Two bricks of nine lithium cells stand end to end in a drone's battery, with live steel links on the facing ends. Something must keep those links apart for the life of the pack.

- The facing links are 1 mm apart. They reach 4 mm beyond the axes of the cells that they join.
- Cells are 18.4 mm across. Datum: the axis of the middle lower cell. Five lie at x = 0, ±19.4 and ±38.8; four lie above, at x = ±9.7 and ±29.1, z = 16.8.
- Leads up to 3 mm thick pass from brick to brick at x = 0 and ±19.4, z = 23.9.
- Two 1.8 mm wires join the bricks. They pass 5 mm apart, centred at (-41.3, 12.7), in a row parallel to the slanted flank there. On each side they are soldered through an ear of the link, 12 mm wide, which reaches 11 mm out from the line of the cells' axes.
- The pack's casing fits closely round the cells.
- Up to 25.2 V, 60 °C and constant vibration.
- 150 a year.

The part must insulate, resist rubbing by the edges of the links and stay flat. Fish paper, a tough insulating card, does all three, and 1 mm of it fills the gap so that the bricks cannot chafe. A laser cuts the outline without a die.

The outline follows the nine cells as a rounded trapezium, 95.6 mm wide and 34.8 mm high. Its edge lies 9 mm from the outer cells' axes, 0.2 mm inside their cans, so it stays clear of the casing. It covers the links except at the joining wires, where both sides have one voltage.

Three 4 mm openings at the top edge pass the leads with 0.5 mm to spare at the sides and below. Round holes would break through that edge by only 0.1 mm, which would leave mouths 1.2 mm wide between thin points of card that would tear. So each opening runs out to the edge at its full 4 mm width, and the leads are laid in from above. For the joining wires a notch 10 mm wide is cut into the slanted flank. Both wires share it, which leaves no thin bridge of card between them to tear.

The part in FreeCAD (millimetres):

```python
"""Cell barrier, drawn lying flat: y here is the brief's z, from the same datum."""

import math
import FreeCAD as App
import Part
from FreeCAD import Vector


def sin(angle):
    return math.sin(math.radians(angle))


WALL = 1.5
PARTING = 171
SEAT_Z = PARTING + WALL
PAD_T = 1
PACK_Z = SEAT_Z + PAD_T
CELL_D = 18.4
CELL_PITCH = 19.4
BARRIER_T = 1
CELL_Z = PACK_Z + WALL + 0.3 + CELL_D / 2
CELL_RISE = CELL_PITCH * sin(60)
CELLS = [((k - 4) * CELL_PITCH / 2, CELL_Z + k % 2 * CELL_RISE) for k in range(9)]
LINK_OUT = 8.5
LINK_PITCH = 5
HOLDER_BORE = 18.6
HOLDER_WEB = 0.8
GUARD_Z = CELL_Z + CELL_RISE + HOLDER_BORE / 2 + HOLDER_WEB
VALLEY_Z, PACK_LEAD_D = GUARD_Z - 3, 3  # the leads lie between the cells of the upper row
LINK_EAR = App.Placement(Vector(CELL_PITCH / 4, CELL_RISE / 2, 0), App.Rotation(Vector(0, 0, 1), 150))  # from the first cell's axis; x points out along the ear


def cell_spots():
    """The cells' axes, from the middle one."""
    return [Vector(x, z - CELL_Z, 0) for x, z in CELLS]


def paper_plan(notch):
    """Covers the ends of a brick's cells, with a notch for the leads in each valley."""
    spots = cell_spots()
    outline = Part.makePolygon([spots[0], spots[8], spots[7], spots[1], spots[0]])
    plan = Part.Face(outline).makeOffset2D(CELL_D / 2 - 0.2)
    r = notch / 2
    y = VALLEY_Z - CELL_Z
    for x in (-CELL_PITCH, 0, CELL_PITCH):
        left, right = Vector(x - r, y, 0), Vector(x + r, y, 0)
        top_right, top_left = Vector(x + r, y + notch, 0), Vector(x - r, y + notch, 0)
        slot = Part.Wire([
            Part.Arc(left, Vector(x, y - r, 0), right).toShape(),
            Part.LineSegment(right, top_right).toShape(),
            Part.LineSegment(top_right, top_left).toShape(),
            Part.LineSegment(top_left, left).toShape(),
        ])
        plan = plan.cut(Part.Face(slot))  # round below the lead, and open at full width above it
    return plan


def barrier_plan():
    width, length, radius = 5, LINK_PITCH + 5, 1
    core = Part.makePlane(width - 2 * radius, length - 2 * radius,
                          Vector(radius - width / 2, radius - length / 2, 0))
    window = core.makeOffset2D(radius)
    spot = App.Placement(Vector(CELLS[0][0], 0, 0), App.Rotation()) * LINK_EAR * App.Placement(Vector(LINK_OUT, 0, 0), App.Rotation())
    return paper_plan(PACK_LEAD_D + 1).cut(window.transformed(spot.toMatrix()))


barrier = barrier_plan().extrude(Vector(0, 0, BARRIER_T))

result = barrier
Part.show(result)
```
